The root of a drone's retracting leg turns on a 4 mm pin between two cheeks 13.6 mm apart, and joins the leg's strut to its drive. From that pin, the strut is a 12 mm tube that starts 12 mm out and has a cross hole at 23 mm; it swings from 15° above level to 73° below. On the other side a barrel nut, 6 mm across and 16 mm long, lies parallel to the pin and travels 17.4 mm up and down a vertical 3 mm screw 9 mm away, half of it above the pin's level and half below. Standing, about 3° short of the lower end, puts 0.9 N m on the leg, and a landing three times that; 6,000 a year, dry air with dust.

The nut moves straight while the leg turns, so its distance from the pin changes from 9 to 12.5 mm. A slotted fork allows that with no extra link. The slot is 6.2 mm wide for the 6 mm nut, and a 4.2 mm gap between the two prongs lets the screw pass.

Near the end of the swing a landing puts 2.7 N m / 12 mm = 225 N on the fork, 113 N a prong. It acts 6.3 mm from the slot's root. Reckoned on the safe side, with the section where the slot's straight sides begin, 4.4 mm wide and 5.1 mm high, that gives about 37 MPa, which suits glass-filled nylon.

The block is 13.3 mm wide, a close fit between the cheeks. The strut is glued 20 mm deep into a sleeve, and a screw through its cross hole fixes its angle. Moulding forms the fork and the sleeve together, parted on the middle plane, with slides for bore and gap.

The part in FreeCAD (millimetres):

```python
"""Pivot block."""

import math
import FreeCAD as App
import Part
from FreeCAD import Vector

DRAFT = 0.7
PILOT = 1.8
GLUE_GAP = 0.15  # on the diameter
LEG_RISE = 15
LEG_SWING = 88
STRUT_D = 12
STRUT_START = 12
BLOCK_SCREW_X = 23
STRUT_SEAT = 10.2
SCREW_X = -9
NUT_D = 6
FORK_REACH = 15.2
CASE_ROOM = 6.8
LEG_PIN = 4
FORK_ANGLE = 180 + LEG_SWING / 2 - LEG_RISE

XY = App.Placement()
XZ = App.Placement(Vector(), App.Rotation(Vector(1, 0, 0), 90))  # normal -y
YZ = App.Placement(Vector(), App.Rotation(Vector(1, 1, 1), 120))  # normal +x


def oblong(x0, x1, y0, y1, radius=0):
    """The corners of a rectangle."""
    return [(x0, y0, radius), (x1, y0, radius), (x1, y1, radius), (x0, y1, radius)]


def outline(corners, inset=0):
    """A closed wire through corners (x, y) or (x, y, radius), moved inward by inset."""
    points = [Vector(c[0], c[1], 0) for c in corners]
    if sum(a.cross(b).z for a, b in zip(points, points[1:] + points[:1])) < 0:
        points, corners = points[::-1], corners[::-1]
    turns = []
    for k, point in enumerate(points):
        come = (point - points[k - 1]).normalize()
        go = (points[(k + 1) % len(points)] - point).normalize()
        turn = math.atan2(come.cross(go).z, come.dot(go))
        inward = Vector(-come.y - go.y, come.x + go.x, 0).normalize()
        point = point + inward * (inset / math.cos(turn / 2))
        if len(corners[k]) < 3 or not corners[k][2]:
            turns.append([point])
            continue
        way = math.copysign(1, turn)
        radius = max(corners[k][2] - way * inset, 0.2)
        run = radius * math.tan(abs(turn) / 2)
        middle = point + inward * (way * radius * (1 / math.cos(turn / 2) - 1))
        turns.append([point - come * run, middle, point + go * run])
    edges = []
    for here, there in zip(turns, turns[1:] + turns[:1]):
        if len(here) == 3:
            edges.append(Part.Arc(*here).toShape())
        edges.append(Part.LineSegment(here[-1], there[0]).toShape())
    return Part.Wire(edges)


def lofted(sections, plane=XY):
    """A solid through (height, wire) sections above a plane."""
    wires = [wire.translated(Vector(0, 0, height)) for height, wire in sections]
    return Part.makeLoft(wires, True, True).transformed(plane.toMatrix())


def drafted(corners, start, end, plane=XY, draft=DRAFT):
    """An extrusion that narrows from start to end."""
    inset = abs(end - start) * math.tan(math.radians(draft))
    return lofted([(start, outline(corners)), (end, outline(corners, inset))], plane)


def two_way(corners, half, plane=XZ):
    """An extrusion to both sides of its parting plane, with draft on each."""
    narrow = outline(corners, half * math.tan(math.radians(DRAFT)))
    return lofted([(-half, narrow), (0, outline(corners)), (half, narrow)], plane)


def prism(corners, start, end, plane=XY):
    face = Part.Face(outline(corners)).translated(Vector(0, 0, start))
    return face.extrude(Vector(0, 0, end - start)).transformed(plane.toMatrix())


def peg(d, start, end, at=(0, 0), plane=XY, draft=DRAFT):
    """A boss or a cored hole: d across at start, narrowing toward end."""
    length = abs(end - start)
    tip = d / 2 - length * math.tan(math.radians(draft))
    cone = Part.makeCone(d / 2, tip, length, Vector(*at, start), Vector(0, 0, end - start))
    return cone.transformed(plane.toMatrix())


def rod(d, start, end, at=(0, 0), plane=XY):
    cylinder = Part.makeCylinder(d / 2, abs(end - start), Vector(*at, start), Vector(0, 0, end - start))
    return cylinder.transformed(plane.toMatrix())


def lead_in(d, mouth, way, at=(0, 0), plane=XY, size=0.4):
    """The chamfer at the mouth of a bore that runs that way (1 or -1)."""
    return peg(d + 2 * size, mouth, mouth + way * (size + 0.2), at, plane, 45)


def turned(profile, plane=XY):
    """A profile (radius, height[, corner radius]) revolved about the plane's normal."""
    face = Part.Face(outline(profile).transformed(XZ.toMatrix()))
    return face.revolve(Vector(), Vector(0, 0, 1), 360).transformed(plane.toMatrix())


SIDES = (1, -1)


def tube_seat(d, floor, mouth, plane):
    """A bonded tube's bore, from its shoulder to its chamfered mouth."""
    way, narrow = math.copysign(1, mouth - floor), (d + GLUE_GAP) / 2
    wide = narrow + abs(mouth - floor) * math.tan(math.radians(0.55))
    return turned([(0, floor), (narrow, floor), (wide, mouth - way * 0.4), (wide + 0.25, mouth), (0, mouth)], plane)


def fork_gap(reach=FORK_REACH + 2):
    return drafted(oblong(-2.1, 2.1, -14, 7), 2.5, -reach, YZ, -DRAFT)


def fork_turned(shape):
    """A shape swung about the leg pin to the fork's angle."""
    return shape.rotated(Vector(), Vector(0, 1, 0), -FORK_ANGLE)


half, end, screw = CASE_ROOM - 0.15, STRUT_START + 20, (BLOCK_SCREW_X, 0)
prong = [(0, 4.6), (5, 8.2, 4), (10, 8.2, 4), (FORK_REACH, 5.2, 1)]

block = fork_turned(two_way(prong + [(u, -v, *r) for u, v, *r in prong[::-1]], half))
nut_slot = prism(oblong(-SCREW_X - NUT_D / 2 - 0.3, 20, -NUT_D / 2 - 0.1, NUT_D / 2 + 0.1, NUT_D / 2), -8, 8, XZ)
block = block.cut([fork_gap(), fork_turned(nut_slot)])

block = block.fuse(two_way([(-5, -5, 4.8), (STRUT_START - 0.5, -5.3, 1), (STRUT_START - 0.5, 5.3, 1), (-5, 5, 4.8)], half))
block = block.removeSplitter()
block = block.fuse([
    turned([(0, STRUT_START - 2), (7, STRUT_START - 2), (7.7, STRUT_START), (7.6, end, 0.5), (0, end)], YZ),
    peg(5.6, 5, STRUT_SEAT, screw, XZ),
]).removeSplitter()

block = block.cut([
    tube_seat(STRUT_D, STRUT_START, end, YZ),
    rod(LEG_PIN + 0.08, -8, 8, plane=XZ),
    rod(PILOT, 4, STRUT_SEAT, screw, XZ),
])
block = block.cut([lead_in(LEG_PIN, s * half, -s, plane=XZ) for s in SIDES])
block = block.cut([drafted(oblong(4.8, STRUT_START - 2.3, -2, 2, 0.8), s * half, s * 1.2, XZ) for s in SIDES])

result = block.removeSplitter()
Part.show(result)
```
